This is the upper half of a drone's folding front arm, between hinge and motor. Datum: hinge axis, underside of the closed arm z 0, x toward the motor, folding toward +y; mm.

- Journals: 6.2 across up to z 0, from below; 4.0 above z 9.4. A 9 mm washer lies on top at z 10.8.
- Between them: a spring, 5.9 across, ending at z 9.4, and a cam with two ears, 2 wide, to radius 4.4, which rises 1.5.
- Body: room for radius 6.8 round the hinge and up to z 11.9, and below the arm for radius 4.6 round the lower journal, down to z -3.1; stops meet the flanks 5.2 from the centre line.
- Motor at x 78.5: base 15.2 across on z 6.4, three M1.6 on an 11 circle, clockwise. Its bell is 18.8 across from z 9.3.
- A lower cover meets it at z 2.6, with 1.4 mm screws at x 13 and 64; the outer one also holds a lamp board, 0.8 thick, on z 2.4. The cover carries the landing leg, below x 82 to 91, and has a hole 8.0 across round the hinge.
- Six leads leave behind the hinge, and must survive 111° of folding.

Landing: 10 N upward at x 86. Outdoors, as light as possible, 30,000 a year.

Bending governs: 10 N at x 86 gives about 760 N mm in the beam near the barrel. A channel 10.4 mm wide with 0.9 mm walls has some 30 mm³ there, so it sees 25 MPa. That suits nylon with 30% glass. Being open below, the channel moulds on a plain core and takes the leads before the cover closes it.

The hinge tube has bores of 6.3 and 4.1 mm, which leaves 0.1 mm of play on each journal. Two slots let the cam's ears slide without turning. They split the tube's lower end into two halves, which the hole in the cover must back when a landing pushes the arm up. Ribs tie the tube to the barrel and to the first screw boss.

The leads pass outside the tube and leave by a window of 182 degrees, wide enough for both end positions. Its edges lean 3.5 degrees, because two tools shut along them. The motor stands in a recess on a 1.2 mm plate, with openings for its shaft end and wires. A small pip on the back marks clockwise rotation.

The part in build123d (millimetres):

```python
"""Front right arm."""

import math
from functools import cache
from build123d import *

CUT = Mode.SUBTRACT
ARM_WALL = 0.9
RIB = 0.9
CORNER_R, FOOT_R = 0.5, 0.3  # inside corners between walls, and at the foot of a rib or boss
SHUT_OFF = 3.5
SMALL = dict(d=1.4, pilot=1.1, clear=1.6, boss=3.2, head=3.1)
MOTOR_X = 95
MOTOR_Y = 75
FRONT_HINGE, REAR_HINGE = (27.5, -35, 34.3), (32.5, 35, 6.3)  # z: the arm's underside
FRONT_L, REAR_L = (math.hypot(MOTOR_X - x, MOTOR_Y - abs(y)) for x, y, z in (FRONT_HINGE, REAR_HINGE))
FRONT_FOLD, REAR_FOLD = 111, 120
ARM_H, ARM_HALF, ARM_SEAM, ARM_SLOPE = 11.7, 5.2, 2.6, 0.145
BARREL_R, BARREL_H, POD_R, POD_H = 6.5, 10.8, 9.5, 8.8
KNEE, KNEE_HALF = 12.7, 4.2
BARREL_WEB = 60
ARM_SEAMS, ROOT_SEAM, SEAM_W, SEAM_DEPTH = (23, 17), 9, 0.4, 0.22  # on a front arm, before the motor; on a rear arm, from the hinge
WIRE_WINDOW = (88, 270)
WINDOW_TOP = 9.1
PIP_D, PIP_H, PIP_BACK = 1.6, 0.3, 13  # marks the clockwise blades and their arms
MOTOR_SEAT, MOTOR_PLATE = 6.4, 1.2
COVER_SCREW, COVER_SCREW_END, COVER_PAD = 13, 14.5, 2.4
LAMP_T = 0.8
HINGE_PLAY = 0.1
POST_D = 4
SPIGOT_D, TUBE_R, TUBE_END = 6.2, 3.95, -2.3  # lower journal, and the arm's tube on it
SHIM_D = 9
CAM_TIP = -0.6
CAM_DISC = (1.15, 2.1)
EAR_W = 2
EAR_TOP = 3
CAM_STEEP = 14
CAM_CLICK = 0.75
CAM_SLOPE = 0.018
SPRING_L = 7.3
BELL_R = 9.4
BASE_R = 7.6
MOTOR_PCD = 11


def polar(r, angle, centre=(0, 0)):
    return centre[0] + r * math.cos(math.radians(angle)), centre[1] + r * math.sin(math.radians(angle))


def lean(height, angle):
    return abs(height) * math.tan(math.radians(angle))


def oblong(x0, x1, y0, y1, r=0):
    (x0, x1), (y0, y1) = sorted((x0, x1)), sorted((y0, y1))
    return [(x0, y0, r), (x1, y0, r), (x1, y1, r), (x0, y1, r)]


def belt(circles, z=0):
    """The face inside a line drawn anticlockwise round circles (x, y, r); a negative r is a hollow curve."""
    ahead = [*circles[1:], circles[0]]
    normals = [math.degrees(math.atan2(b[1] - a[1], b[0] - a[0]) - math.acos((a[2] - b[2]) / math.dist(a[:2], b[:2]))) for a, b in zip(circles, ahead)]
    edges = []
    for k, (a, b) in enumerate(zip(circles, ahead)):
        before, after = normals[k - 1], normals[k]
        turn = (after - before) % 360 if a[2] > 0 else -((before - after) % 360)
        if a[2]:
            edges.append(Edge.make_three_point_arc(*((*polar(a[2], before + turn * f, a), z) for f in (0, 0.5, 1))))
        edges.append(Edge.make_line((*polar(a[2], after, a), z), (*polar(b[2], after, b), z)))
    return Face(Wire(edges))


def outline(corners, z=0, inset=0):
    """The face inside a polygon of corners (x, y, radius), drawn in by inset."""
    if sum(a[0] * b[1] - a[1] * b[0] for a, b in zip(corners, [*corners[1:], corners[0]])) < 0:
        corners = corners[::-1]
    circles = []
    for k, (x, y, r) in enumerate(corners):
        here = Vector(x, y)
        u, v = (here - Vector(corners[k - 1][:2])).normalized(), (Vector(corners[(k + 1) % len(corners)][:2]) - here).normalized()
        way = math.copysign(1, u.cross(v).Z)
        radius = way * max(r - way * inset, 0.2) if r else 0
        centre = here + Vector(-u.Y - v.Y, u.X + v.X) * ((inset + radius) / (1 + u.dot(v)))
        circles.append((centre.X, centre.Y, radius))
    return belt(circles, z)


def pad(corners, z0, z1, draft=0, inset=0, on=Plane.XY, mode=Mode.ADD):
    """An outline raised from z0 to z1, narrowing by its draft."""
    if not draft:
        return extrude(on * outline(corners, z0, inset), z1 - z0, dir=on.z_dir, mode=mode)
    return loft([on * outline(corners, z0, inset), on * outline(corners, z1, inset + lean(z1 - z0, draft))], ruled=True, mode=mode)


def rounds(places, z0, z1, d, draft=0, on=Plane.XY, mode=Mode.ADD):
    """Bosses or holes of diameter d at z1, wider toward z0 by their draft."""
    feet = [Plane(on.from_local_coords((p[0], p[1], z0)), x_dir=on.x_dir, z_dir=on.z_dir * math.copysign(1, z1 - z0)).location for p in places]
    with Locations(*feet):
        stand = (Align.CENTER, Align.CENTER, Align.MIN)
        if draft:
            Cone(d / 2 + lean(z1 - z0, draft), d / 2, abs(z1 - z0), align=stand, mode=mode)
        else:
            Cylinder(d / 2, abs(z1 - z0), align=stand, mode=mode)


def turned(profile, at=Location(), mode=Mode.ADD):
    """A profile of (r, z) revolved about the z axis of at."""
    section = at * Plane.XZ.location * Face(Wire.make_polygon([(r, z, 0) for r, z in profile]))
    return revolve(section, Axis(at.position, Plane(at).z_dir), mode=mode)


def seats(places, z0, z1, d, lead=0.3, on=Plane.XY, draft=0):
    """Blind holes from their mouth at z0 to z1, with a lead-in."""
    way, taper = math.copysign(1, z1 - z0), lean(z1 - z0, draft) / 2
    profile = [(0, z0), (d / 2 + lead, z0), (d / 2 + taper, z0 + way * lead), (d / 2 - taper, z1), (0, z1)]
    add([turned(profile, on.location * Pos(p[0], p[1]), Mode.PRIVATE) for p in places], mode=CUT)


def pilots(places, z0, z1, size, on=Plane.XY):
    """Cored holes for thread-forming screws."""
    seats(places, z0, z1, size["pilot"], 0.2, on, 0.7)


def level(builder, axis, at):
    """The edges that lie in one plane across an axis."""
    return [e for e in builder.edges() if all(abs((e @ t).dot(axis.direction) - at) < 1e-4 for t in (0, 0.5, 1))]


def creases(builder, hollow=True, y=(-99, 99), z=(-99, 99)):
    """The sharp edges within those bounds that lie in a hollow; or those on a ridge, which in a room are the inside corners of its piece."""
    met = {}
    for face in builder.faces():
        for edge in face.edges().filter_by_position(Axis.Y, *y).filter_by_position(Axis.Z, *z):
            met.setdefault(edge, []).append((face, edge))
    turn = lambda a, b: a[0].normal_at(a[1] @ 0.5).cross(b[0].normal_at(a[1] @ 0.5)).dot(a[1] % 0.5)
    return ShapeList(edge for edge, sides in met.items() if len(sides) == 2 and edge.length > 0.01 and turn(*sides) * (-1 if hollow else 1) > 0.4)


def sector(r0, r1, a0, a1):
    """The face of a ring between two angles."""
    inner, outer = ([(*polar(r, a), 0) for a in (a0, (a0 + a1) / 2, a1)] for r in (r0, r1))
    return Face(Wire([Edge.make_three_point_arc(*outer), Edge.make_line(outer[2], inner[2]), Edge.make_three_point_arc(*inner[::-1]), Edge.make_line(inner[0], outer[0])]))


ACROSS = Plane.YZ  # sketches in (y, z), raised along x


def fold_angle(front):
    return FRONT_FOLD if front else REAR_FOLD


def cam_lift(front):
    """How far the cam has risen at the middle of the fold, where the arm goes over centre."""
    return CAM_CLICK + CAM_SLOPE * (fold_angle(front) / 2 - CAM_STEEP)


def arm_length(front):
    return FRONT_L if front else REAR_L


def arm_outline(front, z, inset):
    """Barrel, beam and motor pod; on a front arm also the knee over the leg."""
    length = arm_length(front)
    flank = [(6, ARM_HALF + 4, -4), (length - 13.2, ARM_HALF + 7.8, -8), (length, 0, POD_R)]
    knee = [(length + KNEE - 2.3, way * (KNEE_HALF - 2.3), 2.3) for way in (-1, 1)] + flank[-1:] if front else []
    circles = [(0, 0, BARREL_R), *((x, -y, r) for x, y, r in flank), *knee, *flank[-2::-1]]
    return belt([(x, y, r - inset) for x, y, r in circles], z)


@cache
def arm_skin(front, wall=0.0):
    """The upper shell of an arm; with wall, the room in it."""
    length, foot = arm_length(front), ARM_SEAM - bool(wall)
    with BuildPart() as skin:
        loft([arm_outline(front, z, wall + lean(z - foot, 1)) for z in (foot, ARM_H + 2)], ruled=True)
        split(bisect_by=Plane((0, ARM_HALF, ARM_H + 0.1 - wall), z_dir=(0, -ARM_SLOPE, 1)), keep=Keep.BOTTOM)
        fillet(skin.faces().sort_by(Axis.Z)[-1].edges(), 1.2 - 0.8 * wall)
        seat = POD_H - (POD_H - MOTOR_SEAT + MOTOR_PLATE) * wall / ARM_WALL
        rounds([(length, 0)], ARM_H + 2, seat, 2 * (BELL_R + 0.6 + wall), 1, mode=CUT)
        pad(oblong(length - 7.6 - wall, length + 20, -12, 12), seat, ARM_H + 2, -1, mode=CUT)
        if front:
            split(bisect_by=Plane((length + KNEE - 0.05 - wall * 1.25, 0, ARM_SEAM + 0.5), z_dir=(POD_H - ARM_SEAM - 0.5, 0, KNEE - 8.9)), keep=Keep.BOTTOM)
    return skin.part


def cover_screws(front):
    """Each as x, y, and the height at which its boss begins; the outer one also holds the lamp board."""
    return [(COVER_SCREW, 0, COVER_PAD), (arm_length(front) - COVER_SCREW_END, 0, COVER_PAD + LAMP_T)]


def motor_screws(x=0):
    return [polar(MOTOR_PCD / 2, angle, (x, 0)) for angle in (0, 120, 240)]


def wire_window():
    """Its edges lean, for the tools that shut along them."""
    first, last = WIRE_WINDOW
    flare = lean(WINDOW_TOP, SHUT_OFF)
    sections = ((0, flare, math.degrees(flare / BARREL_R)), (WINDOW_TOP, 0, 0))
    loft([Pos(0, 0, z) * sector(TUBE_R + 0.8, BARREL_R + 1 + out, first - grow, last + grow) for z, out, grow in sections], ruled=True, mode=CUT)


@cache
def arm(front):
    length = arm_length(front)
    with BuildPart() as room:
        add(arm_skin(front, ARM_WALL))
        fillet(creases(room, False, z=(MOTOR_SEAT - MOTOR_PLATE - 0.1, MOTOR_SEAT - MOTOR_PLATE + 0.1)), CORNER_R)
        rounds([(0, 0)], ARM_H, BARREL_H - 1.2, 2 * BARREL_R - 0.6, 1, mode=CUT)
    with BuildPart() as shell:
        add(arm_skin(front))
        with BuildPart(mode=Mode.PRIVATE) as lines:
            for x in [length - back for back in ARM_SEAMS] if front else [ROOT_SEAM]:
                pad(oblong(x - SEAM_W / 2, x + SEAM_W / 2, -8 if front else ARM_HALF - 1.2, 8), 0, ARM_H + 1)
            half, top = ARM_HALF + 0.05 - SEAM_DEPTH, ARM_H + 0.05 - SEAM_DEPTH
            pad([(-half, 0, 0), (half, 0, 0), (half - 0.2, top, 1), (0.2 - half, top - 2 * (half - 0.2) * ARM_SLOPE, 1)], 0, length, on=ACROSS, mode=CUT)
        add(lines.part, mode=CUT)
        add(room.part, mode=CUT)
        # hinge: a tube that runs on the spigot below and on the post above, with two slots for the cam's ears; ribs to the wall and the screw boss
        rounds([(0, 0)], BARREL_H, TUBE_END, 2 * TUBE_R, 0.55)
        for angle, end in ((0, COVER_SCREW - 1), (BARREL_WEB, BARREL_R - 0.45)):
            pad(oblong(TUBE_R - 0.5, end, -RIB / 2, RIB / 2), ARM_SEAM + 1.2, BARREL_H - 0.4, -0.55, on=Plane(Rot(0, 0, angle)))
        rounds([(0, 0)], BARREL_H, ARM_H + 1, SHIM_D + 0.4, mode=CUT)
        low, high, land = (SPIGOT_D + HINGE_PLAY) / 2, (POST_D + HINGE_PLAY) / 2, CAM_DISC[1] + SPRING_L
        turned([(0, TUBE_END), (low + 0.25, TUBE_END), (low, TUBE_END + 0.25), (low, CAM_TIP + 0.6), (low - lean(land, 0.55), land), (high, land), (high, BARREL_H - 0.15), (high + 0.15, BARREL_H), (0, BARREL_H)], mode=CUT)
        pad(oblong(-EAR_W / 2 - 0.05, EAR_W / 2 + 0.05, -TUBE_R - 0.5, TUBE_R + 0.5), EAR_TOP + cam_lift(False) + 0.2, TUBE_END, -0.55, mode=CUT)
        wire_window()
        # motor: pilot recess, screw holes, room for the clip, way for the leads
        seats([(length, 0)], POD_H, MOTOR_SEAT, 2 * BASE_R + 0.2)
        fillet(level(shell, Axis.Z, MOTOR_SEAT), FOOT_R)  # within the chamfer of the motor's base
        rounds(motor_screws(length), ARM_SEAM, POD_H, 1.8, mode=CUT)
        rounds([(length, 0)], ARM_SEAM, POD_H, 5, mode=CUT)
        pad(oblong(length - BASE_R + 0.4, length - 4, -2.1, 2.1, 1), ARM_SEAM, POD_H, mode=CUT)
        for x, y, z in cover_screws(front):
            rounds([(x, y)], ARM_H - 1.1, z, SMALL["boss"] - 0.2, 0.6)
            pilots([(x, y)], z, 7.4, SMALL)
    return shell.part


front = True

back = ARM_H + 0.1 - ARM_SLOPE * ARM_HALF
with BuildPart() as shell:
    add(arm(front))
    rounds([(arm_length(front) - PIP_BACK, 0)], back - 0.3, back + PIP_H, PIP_D, 10)

result = shell.part
```
